- Rolls a pool cleaner along walls and ladders, so that it doesn't park against them.
- It spins on a PP nut at the head's hose tube, which leans back at 45 degrees.
- Datum: the nut's shoulder, 53.6 mm across, heights along the tube.
- Above it comes a groove, 47 mm diameter and 3.5 mm high, then a neck of 49.2 mm to 20 mm, tapering to 45 mm at 27 mm. The hose pipe beyond is 35 mm at most.
- The shoulder's centre lies 168 mm behind the foot's axis and 190 mm above the floor. The foot's skirt has a radius of 200 mm; the wheel must reach at least 50 mm past it at the rear.
- Nothing else stands in its way above −50 mm.
- Load: pushes of about 8 N from the head, and knocks.
- Fitted and removed by hand. Sun and chlorine. 60,000 a year.

Reach fixes the diameter. The rim lies 15.5 mm above the shoulder and is 254 mm across, so on its 45 degree slope it ends 270 mm behind the foot, 70 mm past the skirt.

I mould it in one piece of UV-stabilised PP, since plain PP turns brittle in the sun. It stands chlorine, and is tough enough for knocks and springy enough to snap on. A full plate would drag in the water, so there are two rings and five spokes, 4.2 mm thick, which widen toward the hub and near the rim. The mould parts in the spokes' plane.

The hub runs on the neck with 0.3 mm of play a side. Six notches, 8 mm wide and 9 mm high, part its foot into fingers. Each finger has a hook reaching in to 24 mm radius: it spreads by 0.6 mm over the neck and drops into the groove, 0.5 mm clear of its floor, so the wheel spins freely.

The model, in CadQuery:

```python
"""Deflector wheel. Its origin lies on the tube's axis in the spokes' plane, 15.5 mm above the nut's shoulder; z runs up the tube.

SEAM and WHEEL_AT are measured up the tube from the floor, NUT_WAIST_Z from SEAM up to the shoulder.
"""

import math

import cadquery as cq

SEAM = 239
NUT_WAIST_Z = 30
WHEEL_AT, WHEEL_R, WHEEL_RIM, INNER_RING_R, INNER_RIM = 284.5, 125, (4.4, 6.4), 62.5, (4.2, 5.2)
HUB_R, HUB_BORE_R, HUB_TOP, HUB_BEAD_R, HUB_BEAD_T, HOOK_R, HOOK_H = 27.5, 24.9, 10, 31.5, 2.6, 24, 3
NOTCHES, NOTCH_W, NOTCH_H = 6, 8, 9
SPOKES, SPOKE_T = 5, 4.2
SPOKE = [(26, 11), (33, 7), (38, 4.6), (88, 4.6), (97, 8.5), (WHEEL_R, 4.6)]  # radius, width
HUB_FOOT = SEAM + NUT_WAIST_Z - WHEEL_AT


def lathe(points):
    """A body turned from a half section of (radius, height) points. A third number rounds that corner."""
    corners = [(point[0], point[1]) for point in points]
    section = cq.Sketch().polygon([*corners, corners[0]])
    for r, z, radius in (point for point in points if len(point) == 3):
        section = section.reset().vertices(cq.selectors.NearestToPointSelector((r, z, 0))).fillet(radius)
    return cq.Workplane("XZ").placeSketch(section.reset()).revolve(360, (0, 0, 0), (0, 1, 0))


def hub_bore():
    return [(HUB_BORE_R + 0.2, HUB_FOOT), (HOOK_R, HUB_FOOT + HOOK_H - 0.9), (HOOK_R, HUB_FOOT + HOOK_H - 0.3), (HUB_BORE_R, HUB_FOOT + HOOK_H + 0.2), (HUB_BORE_R + 0.3, HUB_TOP)]


def hub_notches():
    """They part the hub's foot into snap fingers."""
    foot_w = NOTCH_W + 2 * NOTCH_H * math.tan(math.radians(3))
    return (
        cq.Workplane("XY", origin=(0, 0, HUB_FOOT))
        .polarArray(HUB_BORE_R, 180 / NOTCHES, 360, NOTCHES)
        .rect(10, foot_w)
        .extrude(NOTCH_H, taper=3)
    )


sections = [cq.Workplane("YZ", origin=(radius, 0, 0)).slot2D(width, SPOKE_T).val() for radius, width in SPOKE]
spoke = cq.Workplane(obj=cq.Solid.makeLoft(sections, True))

hub = lathe([*hub_bore(), (HUB_R - 0.5, HUB_TOP), (HUB_R, HUB_TOP - 0.6), (HUB_R + 0.2, HUB_BEAD_T / 2, 0.8), (HUB_BEAD_R - 0.1, HUB_BEAD_T / 2, 0.9), (HUB_BEAD_R, 0),
             (HUB_BEAD_R - 0.1, -HUB_BEAD_T / 2, 0.9), (HUB_R, -HUB_BEAD_T / 2, 0.8), (HUB_R - 1, HUB_FOOT)])

wheel = hub
for radius, (wide, high) in ((WHEEL_R, WHEEL_RIM), (INNER_RING_R, INNER_RIM)):
    ring = (
        cq.Workplane("XZ")
        .moveTo(radius, 0)
        .slot2D(high, wide, 90)
        .revolve(360, (0, 0, 0), (0, 1, 0))
        .rotate((0, 0, 0), (0, 0, 1), 180 / SPOKES)
    )
    wheel = wheel.union(ring)
for i in range(SPOKES):
    wheel = wheel.union(spoke.rotate((0, 0, 0), (0, 0, 1), i * 360 / SPOKES))

result = wheel.cut(hub_notches())
```
